A stage guitar has volume, bass and treble controls in a row on its shoulder. All three use the same knob, so 1,200 are needed a year.

- Shaft: 6 mm, splined, ending 7 mm above the guitar's side.
- Round the shaft a nut, 10 mm across flats, and the control's threaded bush both stand 2 mm above the side.
- The shafts are 19 mm apart, and fingers must get between the knobs.
- The knob must not rub on the varnish.
- It is turned by feel with damp fingers while playing, through about 300 degrees.
- It should stand low, so that it doesn't catch on clothing or in the case.
- It must pull off by hand for repairs, with no loose parts.

A soft knob can grip both the shaft and the fingers, so it is moulded in TPE. The bore is 5.6 mm and stretches over the 6 mm splines, which holds it without a grub screw and still lets it pull off.

At 15 mm across it leaves 4 mm between neighbours. It is 7.7 mm high and sits 0.5 mm off the varnish when the shaft meets the end of the bore, with 1.2 mm of material above.

The underside is hollow so that the knob can drop over the nut, with about 0.3 mm round its corners. The hub starts 2 mm up inside, 0.5 mm clear of nut and bush, and grips the shaft over 4.5 mm. The rounded shoulder has 18 shallow grooves for damp fingers, open toward the top so that they leave the mould freely. The outside tapers slightly for the same reason.

CAD program (CadQuery, mm):

```python
"""Knob. Low and ribbed; hollow for the nut, and pushed on the splined 6 mm shaft. Its underside lies on z = 0, 0.5 mm above the guitar's side."""

import cadquery as cq

SIDE_T = 2
KNOB_D, KNOB_H, KNOB_GAP, KNOB_RIBS = 15, 7.7, 0.5, 18
POT_BODY = 10
POT_SHAFT = 10
POT_WASHER = 1
PANEL = POT_BODY + POT_WASHER + SIDE_T  # from the controls' circuit board, inside the guitar, to the side's outer face
KNOB_BORE, KNOB_SEAT = 5.6, POT_BODY + POT_SHAFT - PANEL - KNOB_GAP  # stretched over a splined 6 mm shaft
KNOB_HOLLOW = ((6.1, 0), (6, 3.6), (5, 5.4), (4, 5.9), (3.9, 2), (KNOB_BORE / 2, 2))

knob = (
    cq.Workplane("XZ")
    .polyline([(0, 0), (KNOB_D / 2, 0), (KNOB_D / 2 - 0.4, KNOB_H), (0, KNOB_H)])
    .close()
    .revolve(360, (0, 0, 0), (0, 1, 0))
    .edges(">Z")
    .fillet(4)
)

rib = cq.Workplane(
    cq.Plane(origin=(0, 0, KNOB_H - 1.1), xDir=(0, 1, 0), normal=(-1, 0, 1))
).cylinder(KNOB_H, 0.7)
ribs = (
    cq.Workplane("XY")
    .polarArray(KNOB_D / 2 - 1, 0, 360, KNOB_RIBS)
    .eachpoint(lambda loc: rib.val().moved(loc))
)

hollow = (
    cq.Sketch()
    .polygon([*KNOB_HOLLOW, (KNOB_BORE / 2, KNOB_SEAT), (0, KNOB_SEAT), (0, 0), KNOB_HOLLOW[0]])
    .vertices("not (<X or <Y)")
    .fillet(0.35)
)
bore = cq.Workplane("XZ").placeSketch(hollow).revolve(360, (0, 0, 0), (0, 1, 0))

result = knob.cut(ribs).cut(bore)
```
